This body carries the jaws and drive of a three-jaw scroll chuck. Heights count from the spindle's flange, with a 164.98 mm spigot, 4.5 mm high, and M10 threads on a 190 mm circle at 60, 180 and 300 degrees.

Jaws at 90, 210 and 330 degrees are 24.96 mm wide; their side grooves, at 59 to 71 mm, leave 16.6 mm between them, and their teeth reach down to 48.2 mm. The scroll, 164.57 mm across with an 88 mm bore, starts at 53 mm. Opposite the jaws, pinions lie at 25 mm, with 31.94 mm heads 84 to 103.5 mm out and 9.94 mm pilots from 37 mm. An M6 pin enters beside each from behind, 94 mm out and 15.2 mm across. A cover seats at 15 mm with three M5 screws on a 76 mm circle, in line with the jaws. A press-in oiler for the scroll, 10 mm across and 10 mm long, sits in the face, 47 mm out at 150 degrees. 55 mm bar passes through. Each jaw tilts with 660 N m on 52 mm of guide; 600 a year.

The jaws' tilt is the hard load. Each runs on two ribs 12 mm thick that enter its grooves by 4 mm a side. Over 52 mm of guide, 660 N m gives 6 × 660,000 / (8 × 52²) = 183 MPa, which GJL-300 carries in compression.

The body is sand cast, then turned and milled, 210 mm across and 75 mm long. The guideways are open at both ends, so a T-cutter can run through. A 22 mm floor separates the face from the scroll.

A fine bore of 164.6 mm centres the scroll by its rim, with 0.03 mm of play. The middle hub, 87.8 mm across, stays clear of the scroll and holds the pinions' pilots and the cover's screws. Its bore is 63 mm.

The M10 screws enter from the face. Their counterbores leave 1.25 mm of wall at the outside, less at the chamfered edge, but 7 mm remains between the screw holes and the scroll's room.

The part in build123d (millimetres):

```python
"""Chuck body. z = 0 is the face."""

from math import cos, radians, sin
from build123d import *

BORE = 63
SLIP = 0.2
PITCH = {3: 0.5, 5: 0.8, 6: 1, 8: 1.25, 10: 1.5, 12: 1.75, 24: 1.5}  # M24 is a fine thread
CAP_SCREW = {3: (3.4, 6, 3), 5: (5.5, 10, 5.5), 8: (9, 14, 8.5), 10: (11, 17.5, 10.5)}  # hole, counterbore, its depth
OIL_WAY = 4
CHUCK_D, CHUCK_T, CHUCK_EDGE, BOLT_PCD = 210, 75, 1, 190
JAW_ANGLES, BOLT_ANGLE, PINION_ANGLES = (90, 210, 330), 60, (270, 30, 150)
CHUCK_OILER_R, CHUCK_OILER_ANGLE, CHUCK_OILER_D = 47, 150, 10
REGISTER_D, REGISTER_H, ROOM_D = 165, 5, 164.6  # the recess for the spindle, and the fine bore behind it that centres the scroll
FLOOR, HUB_D, HUB_END, COVER_PCD, COVER_TAP = 22, 88, 60, 76, 10
WAY_W, WAY_NECK, WAY_RIB, WAY_DEPTH = 25, 17, (4, 16), 27.5
BEVEL_MODULE = 2.25
SCROLL_TEETH = 72
PINION_Z = 50
PINION_D = 32
PILOT_D = 10
PILOT_END = 37
GROOVE_AT = 94
KEEPER_OFFSET = 15.2
KEEPER_HEAD = 9
KEEPER_THREAD_L = 8
KEEPER_L = 26
KEEPER_SUNK = 4.5
BEVEL_R = BEVEL_MODULE * SCROLL_TEETH / 2
HIGH = (Align.CENTER, Align.CENTER, Align.MAX)


def polar(radius, angle, centre=(0, 0)):
    return centre[0] + radius * cos(radians(angle)), centre[1] + radius * sin(radians(angle))


def radial(angle, radius, z):
    """A place whose z points away from the axis and whose y points to the front."""
    return Plane((*polar(radius, angle), z), (*polar(1, angle + 90), 0), (*polar(1, angle), 0)).location


def chamfered(points):
    """The corners (r, z) of a turned section; a third number is a chamfer."""
    corners = []
    for before, (r, z, *size), after in zip(points[-1:] + points, points, points[1:] + points[:1]):
        for other in (before, after) if size else ():
            corners.append(tuple(Vector(r, z) + Vector(other[0] - r, other[1] - z).normalized() * size[0])[:2])
        corners += [] if size else [(r, z)]
    return corners


def turned(points):
    with BuildPart() as body:
        with BuildSketch(Plane.XZ):
            Polygon(*chamfered(points), align=None)
        revolve()
    return body.part


def blind_hole(d, depth):
    Cylinder(d / 2, depth, align=HIGH, mode=Mode.SUBTRACT)


def drilled_hole(d, depth):
    """With the drill's point."""
    add(turned([(0, 0), (d / 2, 0), (d / 2, -depth), (0, -depth - 0.3 * d)]), mode=Mode.SUBTRACT)


def tapped_hole(size, depth):
    blind_hole(size, depth)
    blind_hole(size - PITCH[size], depth + 3 * PITCH[size])


def screw_hole(size, sunk=None):
    hole, bore, depth = CAP_SCREW[size]
    CounterBoreHole(hole / 2, bore / 2, sunk or depth)


CHUCK_BODY = [
    (BORE / 2, 0, 0.5), (CHUCK_D / 2, 0, CHUCK_EDGE), (CHUCK_D / 2, -CHUCK_T, 0.5), (REGISTER_D / 2, -CHUCK_T, 0.5),
    (REGISTER_D / 2, 2 * REGISTER_H - CHUCK_T), (ROOM_D / 2, 2 * REGISTER_H - CHUCK_T), (ROOM_D / 2, -FLOOR),
    ((HUB_D - SLIP) / 2, -FLOOR), ((HUB_D - SLIP) / 2, -HUB_END), (BORE / 2, -HUB_END, 0.5),
]
KEEPERS = [polar(KEEPER_OFFSET, angle + 90, polar(GROOVE_AT, angle)) for angle in PINION_ANGLES]

with BuildPart() as body:
    add(turned(CHUCK_BODY))
    with BuildSketch(*[radial(angle, 0, 0) for angle in JAW_ANGLES]):  # guideways
        Rectangle(WAY_W, WAY_RIB[0], align=(Align.CENTER, Align.MAX))
        Rectangle(WAY_NECK, WAY_DEPTH, align=(Align.CENTER, Align.MAX))
        with Locations((0, -WAY_RIB[1])):
            Rectangle(WAY_W + 2 * SLIP, WAY_DEPTH - WAY_RIB[1], align=(Align.CENTER, Align.MAX))
    extrude(amount=CHUCK_D / 2, mode=Mode.SUBTRACT)
    with PolarLocations(BOLT_PCD / 2, 3, BOLT_ANGLE):
        screw_hole(10)
    with Locations(polar(CHUCK_OILER_R, CHUCK_OILER_ANGLE)):
        drilled_hole(CHUCK_OILER_D, CHUCK_OILER_D + 1)
        blind_hole(OIL_WAY, FLOOR)
    with Locations(*[radial(angle, CHUCK_D / 2, -PINION_Z) for angle in PINION_ANGLES]):
        blind_hole(PINION_D, CHUCK_D / 2 - BEVEL_R + 2)
        blind_hole(PILOT_D, CHUCK_D / 2 - PILOT_END + 1)
    with Locations(Plane.XY.offset(-HUB_END).reverse()), PolarLocations(COVER_PCD / 2, 3, -JAW_ANGLES[0]):
        tapped_hole(5, COVER_TAP)
    with Locations(*[Location((x, y, -CHUCK_T), (180, 0, 0)) for x, y in KEEPERS]):
        blind_hole(KEEPER_HEAD + 1, KEEPER_SUNK)
        blind_hole(6, KEEPER_SUNK + KEEPER_THREAD_L + 2)
        blind_hole(6 - PITCH[6], KEEPER_SUNK + KEEPER_L + 1)

result = body.part
```
